Under a folding garden table, the free leg frame ends in two round noses. Design the block that catches one of them. It should lead the nose in as the table opens, stop it, and hold it when the table is lifted by its rim. We need 3,000 a year, and one design should fit both sides.

Take x from the table's centre and z from the floor.

- Nose: radius 6.5 mm, centre at x = -192.5, z = 699.5, with a flat underside running 5 mm toward the middle, where it meets a hollow in the leg of 6.5 mm radius, centred at x = -187.5, z = 686.5. The leg is 25 mm thick with edges rounded by 3 mm, its near face 29 mm from the bearer.
- Bearer: a vertical face ending at x = -250, with screw pilots 22 mm deep at (-222, 703) and (-172, 714).
- Above: slats at z = 730, and a rail with its edge at x = -40 and its underside at z = 722.

The nose pushes outward with 225 N and up with 136 N. Lifting pulls down with up to 40 N. A spring catch under the rail keeps the nose from sliding back toward the middle. The block stays outdoors, bare.

The block has a ramp, a seat and a hook in one profile, cut on its side from teak. The ramp starts at the rail and falls 17 mm over 119 mm, about 8°, so the nose slides along it to the seat at z = 706. The hook's back wall, at x = -199, stops it.

The hollow has the nose's own 6.5 mm radius. With play below, only the nose's upper half bears on it, and the leg's rounded edge takes 3 mm off the width. That spreads 225 N over about 18 x 6.5 mm, or 1.9 MPa, which is little for teak along the grain. A lip 8 mm thick reaches 14.5 mm under the nose, with 1 mm of play. The grain runs along the lip, so lifting bends it the strong way.

At 50 mm thick the block covers 21 mm of the leg's 25 mm. The push is off to one side of the bearer, so the block is glued as well as screwed. Its two 4.5 mm holes suit screws 70 mm long, which enter the bearer by 20 mm. They are countersunk from both faces, so the same block serves either side.

The model, in CadQuery:

```python
"""Catch cleat. Countersunk from both sides, so that it serves either bearer."""

import cadquery as cq

TOP_T = 28
HEIGHT = 750
UNDER_Z = HEIGHT - TOP_T
CENTRE_W = 80
SLAT_T = 20  # the slats above the cleat, which reaches up to their underside
SEAM = 1  # gap to the rail's edge, and the ramp's start above the rail's underside
NOSE_X, NOSE_Z, NOSE_L = 192.5, 699.5, 5  # centre of an inner leg's round nose, and its level underside
NOSE_R = 6.5
SEAT_Z = NOSE_Z + NOSE_R
BEARER_L = 500
BEARER_CORNER = 4
CLEAT_T, CLEAT_H, CLEAT_TOP = 50, 46, HEIGHT - SLAT_T
CLEAT_Z = CLEAT_TOP - CLEAT_H
CLEAT_SCREWS = ((-222, 703), (-172, 714))
RAMP_X, HOOK_PLAY = -160, 1  # where the ramp meets the seat; play under the nose
SCREW_D = 4
SCREW_HOLE = 4.5


def cleat_outline():
    """Side view, its top at y = 0: a ramp leads an inner leg's head along the seat and into the hook."""
    end, tip, wall = -BEARER_L / 2, -CENTRE_W / 2 - SEAM, -NOSE_X - NOSE_R
    lip_x, lip_z = NOSE_L - NOSE_X - HOOK_PLAY, NOSE_Z - NOSE_R - HOOK_PLAY
    return (
        cq.Workplane("XY", origin=(0, -CLEAT_TOP, 0))
        .moveTo(RAMP_X, SEAT_Z)
        .lineTo(wall + NOSE_R, SEAT_Z)
        .tangentArcPoint((-NOSE_R, -NOSE_R))
        .lineTo(wall, lip_z + NOSE_R)
        .tangentArcPoint((NOSE_R, -NOSE_R))
        .lineTo(lip_x, lip_z)
        .tangentArcPoint((0, CLEAT_Z - lip_z))
        .lineTo(end + BEARER_CORNER, CLEAT_Z)
        .tangentArcPoint((-BEARER_CORNER, BEARER_CORNER))
        .lineTo(end, CLEAT_TOP)
        .lineTo(tip, CLEAT_TOP)
        .lineTo(tip, UNDER_Z + SEAM)
        .close()
    )


cleat = cleat_outline().extrude(CLEAT_T / 2, both=True)
for side, flip in ((">Z", 1), ("<Z", -1)):  # y points down on the underside
    cleat = (
        cleat.faces(side)
        .workplane(origin=(0, 0, 0))
        .pushPoints([(x, flip * (z - CLEAT_TOP)) for x, z in CLEAT_SCREWS])
        .cskHole(SCREW_HOLE, 2 * SCREW_D, 90)
    )

result = cleat
```
